A robot's lift hangs its three vertical screws in an 8 mm steel deck. Each screw has a frame post on one side only, so the deck would tilt there. Design the piece that props the deck on the other side.

Distances run from the post's face toward the robot's middle, heights from the base plate's top.

- Deck underside: 112 up.
- Screw axis: 42 mm out at one place, carrying up to 5.6 kN down; 69 mm out at the other two, with up to 4.3 kN.
- Around each axis: a flange 76 mm in diameter under the deck, and below it a turning screw end that reaches down to 73 up.
- Base plate, 6 mm: a slot of 30.3 x 8.3 mm centred 64.5 out.
- An electric case begins 132 out.

It is welded in. One shape for all three places, please: 600 a year.

The support has to pass beneath a turning screw and come up again beyond it. That gives an L lying on its back, laser-cut from 8 mm S235 to suit the slot and the weld to the post.

The low arm is 66 mm high, 7 mm under the screw's end. It runs 129 mm out, which stays 3 mm short of the electric case. At its tip a horn 20 mm wide rises to the deck at 112 mm. The horn starts 109 mm out, because at the 69 mm places the flange reaches 107.

Taken as a beam between post and horn, the deck puts 4.3 x 69/119 = 2.5 kN on the horn, or 16 MPa. A 10 mm radius eases the inner corner. One tab, 30 mm wide, locates the rib in the base. The horn's top is milled level with the frame, so that it touches the deck without a shim.

The part in build123d (millimetres):

```python
"""Screw rib, drawn lying flat: x runs out from the post's face, y up from the base plate's top. BASE_Z, FLOOR and DECK_Z are heights above the ground."""

from build123d import *

THICK = 8
BASE_Z = 26
BASE_T = 6
FLOOR = BASE_Z + BASE_T
DECK_Z = 144
WEB_HIGH = DECK_Z - FLOOR
TAB_W = 30
TAB_DEEP = 4.5
SCREW_RIB, SCREW_RIB_HORN = (129, 66), 20  # reaches under each ball screw and props the deck on its far side


def tabs(places):
    with Locations([(x, 0) for x in places]):
        Rectangle(TAB_W, TAB_DEEP, align=(Align.CENTER, Align.MAX))


long, high = SCREW_RIB
horn = long - SCREW_RIB_HORN
with BuildPart() as rib:
    with BuildSketch() as outline:
        Polygon((0, 0), (long, 0), (long, WEB_HIGH), (horn, WEB_HIGH), (horn, high), (0, high), align=None)
        fillet(outline.vertices().sort_by_distance((horn, high, 0))[0], 10)
        tabs([long / 2])
    extrude(amount=THICK / 2, both=True)

result = rib.part
```
